Position switches outside an air cylinder sense a ring magnet that travels with the piston. This piece carries the magnet and ends the outward stroke. Zero is the rod's shoulder; distances run to the rear.

- Rod: shoulder 5.95 across at 0, then a 3.97 stub through the piece.
- Piston: flat front face at 5, its hole 4.6 wide at the mouth.
- Magnet: plastic-bonded ferrite, 11.5 x 7 x 3 mm, brittle.
- Assembly squeezes the stack between shoulder and piston with about 1.3 kN.
- At the end of the stroke the piece lands on a cover, whose flat face runs from 8.35 to 11.3 across, with up to 170 N. A 0.8 mm air hole in the wall of the 12 mm bore, centred 0.5 to 0.8 behind that face, must still feed the piston.
- It must not attract the magnet's field.
- Yearly need: 10,000.

The piece sits inside a magnet, so it can't be a magnetic steel. 6061-T6 is non-magnetic and strong enough: the squeeze of 1.3 kN lands on about 10.5 mm² at the rod's shoulder, which is 124 MPa against a yield of some 275. It's turned from bar and anodised.

The magnet sits on a 6.85 spigot. That spigot is 3.2 long, 0.2 more than the magnet, so the squeeze goes through aluminium and the ferrite stays loose by that much.

In front is a flange 11.5 across, which leaves 0.25 mm all round for air to pass to the piston. A boss 10 across and 1 mm long meets the cover and holds the flange back from it. At least 0.6 of the 0.8 mm air hole then opens into the free ring around the boss. The 4.1 hole slides easily over the stub; centring is left to the piston.

The part in CadQuery (millimetres):

```python
"""Magnet support. Stop boss, flange and the magnet's spigot. Origin: middle of the face on the rod's shoulder; the rear is toward -Z."""

import cadquery as cq

LEAD_IN = 0.3
EDGE_BREAK = 0.15
MAGNET_D = 11.5
MAGNET_BORE = 7
MAGNET_T = 3
BOSS_L = 1  # leaves a free ring for the air hole to open into
SUPPORT_BOSS_D = 10  # lands on the cover's flat face
SUPPORT_D = MAGNET_D  # clear of the bore, so that air passes it
SUPPORT_L = 5
SUPPORT_BORE = 4.1
SPIGOT_D = MAGNET_BORE - 0.15
SPIGOT_L = MAGNET_T + 0.2  # the squeeze of assembly passes by the magnet

boss = (
    cq.Workplane("XY")
    .circle(SUPPORT_BOSS_D / 2)
    .extrude(-BOSS_L)
    .faces(">Z")
    .edges()
    .chamfer(EDGE_BREAK)
)

flange = (
    cq.Workplane("XY", origin=(0, 0, -BOSS_L))
    .circle(SUPPORT_D / 2)
    .extrude(-(SUPPORT_L - SPIGOT_L - BOSS_L))
    .edges("%CIRCLE")
    .chamfer(EDGE_BREAK)
)

spigot = (
    cq.Workplane("XY", origin=(0, 0, -(SUPPORT_L - SPIGOT_L)))
    .circle(SPIGOT_D / 2)
    .extrude(-SPIGOT_L)
    .faces("<Z")
    .edges()
    .chamfer(LEAD_IN)
)

support = (
    boss.union(flange)
    .union(spigot)
    .faces(">Z")
    .workplane(origin=(0, 0, 0))
    .hole(SUPPORT_BORE)
    .faces(">Z")
    .edges(cq.selectors.RadiusNthSelector(0))
    .chamfer(LEAD_IN)
)

result = support
```
